Between the two uprights of a robot cart's mast sits a small camera. Design the bar that carries it and ties the uprights together.

The uprights are 30 mm square slotted aluminium profile, with their inner faces 90 mm apart and 8 mm slots for M6 slot nuts facing each other. The camera's base must stand 223 mm above the uprights' feet, midway between them.

Camera: 140 g, base 50 × 32 mm, with an M6 thread 11 mm deep in its middle. A rib under the base, 36 mm long, 8 mm wide and 1.5 mm deep, runs across the mast and should keep the camera from turning. The camera's fixing must not stick out below, where hands reach. Some clinics will want another camera height. Make 50 a year.

The same kind of slotted profile as the uprights suits this bar: 30 mm square 6063, sawn to 90 mm and anodised. Corner brackets with slot nuts hold it, so it can move up or down for another camera height.

Its upper slot is 8.2 mm wide. The camera's 8 mm rib drops into it and cannot turn, so one screw is enough.

That screw comes from below through a 6.6 mm hole in the middle. An 11 mm counterbore opens the lower slot to the profile's core, 9 mm deep. The head bears there on solid metal instead of the slot's thin lips, and its 6 mm height stays hidden. From that seat to the camera is 21 mm, so an M6 × 30 screw gets 9 mm of thread.

The brackets take 30 mm at each end and leave 30 mm free for the screw.

The model, in build123d:

```python
"""Crosspiece. It lies along z, from one upright's inner face at z = 0 to the other's; +y is up, and the camera stands on y = 15."""

from functools import cache
from build123d import *

CLEAR = {3: 3.4, 4: 4.5, 5: 5.5, 6: 6.6, 8: 9}
COUNTERBORE = {6: 11, 8: 15}
BAR, SLOT, LIP, SLOT_ROOM, SLOT_DEPTH, CORE_BORE, CORNER_BORE, BAR_R = 30, 8.2, 2.2, 16.5, 9, 6.8, 4.2, 2
CORNER_AT = 11.4
CAP = 3
HALF = BAR / 2
CORE_SEAT = HALF - SLOT_DEPTH
DECK_W = 600
DECK_L = 760
DECK_Z = 405
END_Y = DECK_L / 2 - HALF
POST_U = 245
FRONT_POST_L = 420
REAR_POST_L = 430
MAST_U = 60
MAST_L = 345
ARM_L = 245
SLIDER_PAD = 1
SLIDER_PLAY = 0.5
ARM_GAP = SLIDER_PAD + SLIDER_PLAY
ARM_Y = END_Y - ARM_GAP
LEG_FOOT = 125


def rod(d, z0, z1, at=((0, 0),), plane=Plane.XY, mode=Mode.ADD):
    with BuildSketch(plane.offset(z0)) as circles:
        with Locations(*at):
            Circle(d / 2)
    extrude(circles.sketch, z1 - z0, dir=plane.z_dir, mode=mode)


def holes(d, z0, z1, at=((0, 0),), plane=Plane.XY):
    rod(d, z0, z1, at, plane, Mode.SUBTRACT)


def rounded(corners, plane=Plane.XY):
    """A sketch through corners (x, y) or (x, y, radius)."""
    with BuildSketch(plane) as outline:
        with BuildLine():
            Polyline(*[c[:2] for c in corners], close=True)
        make_face()
        for x, y, r in (c for c in corners if len(c) == 3):
            fillet(outline.vertices().sort_by_distance((x, y, 0))[0], r)
    return outline.sketch


REAR = Plane(origin=(0, 0, 0), x_dir=(1, 0, 0), z_dir=(0, -1, 0))  # x and z as they are; its depth is -y


@cache
def profile_section(cells):
    """30 x 30, or 30 x 60 with two cells along y."""
    centres = [(0, BAR * (k - (cells - 1) / 2)) for k in range(cells)]
    half_slot = [(HALF + 1, SLOT / 2), (HALF - LIP, SLOT / 2), (HALF - LIP, SLOT_ROOM / 2), (HALF - 4.5, SLOT_ROOM / 2), (HALF - SLOT_DEPTH, 3.75)]
    slot = rounded(half_slot + [(x, -y) for x, y in half_slot[::-1]])
    slots = [Location(c, a) for c in centres for a in (0, 180)] + [Location(centres[-1], 90), Location(centres[0], 270)]
    with BuildSketch() as section:
        RectangleRounded(BAR, BAR * cells, BAR_R)
        with Locations(*slots):
            add(slot, mode=Mode.SUBTRACT)
        with Locations(*centres):
            Circle(CORE_BORE / 2, mode=Mode.SUBTRACT)
        with GridLocations(2 * CORNER_AT, 2 * CORNER_AT + BAR * (cells - 1), 2, 2):
            Circle(CORNER_BORE / 2, mode=Mode.SUBTRACT)
        if cells == 2:
            half_room = [(3.75, -9), (12.8, -1), (12.8, 1), (3.75, 9)]
            Polygon(*half_room, *[(-x, y) for x, y in half_room[::-1]], align=None, mode=Mode.SUBTRACT)
    return section.sketch


LENGTH = {"Side rail": DECK_L - 2 * CAP, "Cross rail": DECK_W - 2 * BAR, "Front post": FRONT_POST_L, "Rear post": REAR_POST_L, "Top rail": 2 * POST_U + BAR,
          "Mast upright": MAST_L, "Crosspiece": 2 * MAST_U - BAR, "Arm": ARM_L, "Lamp rail": 2 * ARM_Y - BAR, "Leg": DECK_Z - LEG_FOOT}
length = LENGTH["Crosspiece"]
d = 6
spots = (0,)

section, centres = profile_section(1), [(0, length / 2 + z) for z in spots]
with BuildPart() as bar:
    extrude(section, length)
    holes(CLEAR[d], -HALF, HALF, centres, REAR)
    holes(COUNTERBORE[d], CORE_SEAT, HALF, centres, REAR)

result = bar.part
```
